One sheet of a motor's stator tooth. Twelve stacks, each 48 mm long, close into a ring. Datum: motor axis, tooth along +y.

- Housing: 56 bore, which must grip the ring by up to 0.09 on diameter.
- Rotor: 26.6 across, eight poles, with 0.4 mm of air round it. Flux alternates at 200 Hz at rated speed.
- Each tooth carries 58 turns of 0.60 mm wire over 0.2 mm film, wound before the ring is closed.
- Neighbouring stacks must find their place against each other without a fixture in every joint.
- A round 2 mm tab from each end insulator enters the stack at y = 27.6. In one stack a 2 mm pin there also reaches out into the housing.
- The strip comes coated with bonding varnish, which is baked to hold the sheets of a stack together.
- Needed: about 69 million sheets a year.

Sixty-nine million sheets mean stamping from strip. I take M400-50A, 0.5 thick. Sheet of 0.35 would lose less at 200 Hz but needs 137 strokes for a stack instead of 96.

The outline is a T within a 30° sector. Its back lies on a 56.09 circle for the grip and its tip on 27.4 for the air gap. The tooth is 4 wide with parallel flanks. The half slot beside it measures about 35 mm², and 58 wires fill 16.4 of that, or 47 %, which winding in the open can reach. As no wire has to pass between closed teeth, the shoe can be 6 wide and leave an opening of only 1.1.

A 0.96 tongue on one side enters a 1.0 groove on the next segment. The 2.05 hole for tab and pin is open to the back, and leaves 2.4 mm of iron between it and the slots.

The model, in CadQuery:

```python
"""Stator lamination."""

import math
import cadquery as cq

TEETH = 12
SECTOR = 180 / TEETH
STATOR_D, STATOR_BORE, SHRINK = 56, 27.4, 0.09
SHEET = 0.5
TOOTH_W, SLOT_TOP, SLOT_FOOT, SLOT_R = 4, 25, 14.5, 0.25
SHOE_W, SHOE_TIP = 6, 14
TONGUE_R, TONGUE_CIRCLE_R = 0.5, 27
DOWEL_D, DOWEL_PLAY = 2, 0.05
KEYHOLE_R = 27.6


def polar(radius, angle):
    return radius * math.cos(math.radians(angle)), radius * math.sin(math.radians(angle))


def lean(depth, angle):
    """How far a face with this draft moves over this depth."""
    return depth * math.tan(math.radians(angle))


def lamination_outline():
    """One T-shaped segment, its tooth along +y; the ring is SHRINK larger than the frame's bore."""
    outer_r, bore_r, root = (STATOR_D + SHRINK) / 2, STATOR_BORE / 2, lean(SLOT_TOP, SECTOR)
    shoe = math.sqrt(bore_r**2 - SHOE_W**2 / 4)
    return (
        cq.Workplane("XY")
        .moveTo(*polar(outer_r, 90 + SECTOR))
        .threePointArc((0, outer_r), polar(outer_r, 90 - SECTOR))
        .lineTo(root, SLOT_TOP)
        .lineTo(TOOTH_W / 2, SLOT_TOP)
        .lineTo(TOOTH_W / 2, SLOT_FOOT)
        .lineTo(SHOE_W / 2, SHOE_TIP)
        .lineTo(SHOE_W / 2, shoe)
        .threePointArc((0, bore_r), (-SHOE_W / 2, shoe))
        .lineTo(-SHOE_W / 2, SHOE_TIP)
        .lineTo(-TOOTH_W / 2, SLOT_FOOT)
        .lineTo(-TOOTH_W / 2, SLOT_TOP)
        .lineTo(-root, SLOT_TOP)
        .close()
    )


def disc(centre, radius):
    return cq.Workplane("XY").moveTo(*centre).circle(radius).extrude(SHEET)


slot_corners = cq.selectors.BoxSelector(
    (-TOOTH_W / 2 - 0.1, SLOT_TOP - 0.1, 0), (TOOTH_W / 2 + 0.1, SLOT_TOP + 0.1, SHEET)
)
keyhole_mouth = cq.selectors.BoxSelector(
    (-DOWEL_D / 2, KEYHOLE_R + 0.3, 0), (DOWEL_D / 2, KEYHOLE_R + 0.6, SHEET)
)

sheet = lamination_outline().extrude(SHEET).edges("|Z").edges(slot_corners).fillet(SLOT_R)
sheet = sheet.union(disc(polar(TONGUE_CIRCLE_R, 90 + SECTOR), TONGUE_R - 0.02))
sheet = sheet.cut(disc(polar(TONGUE_CIRCLE_R, 90 - SECTOR), TONGUE_R))
# keyhole for the insulators' tabs and the stator's key
sheet = sheet.cut(disc((0, KEYHOLE_R), (DOWEL_D + DOWEL_PLAY) / 2))
sheet = sheet.edges("|Z").edges(keyhole_mouth).fillet(0.15)

result = sheet
```
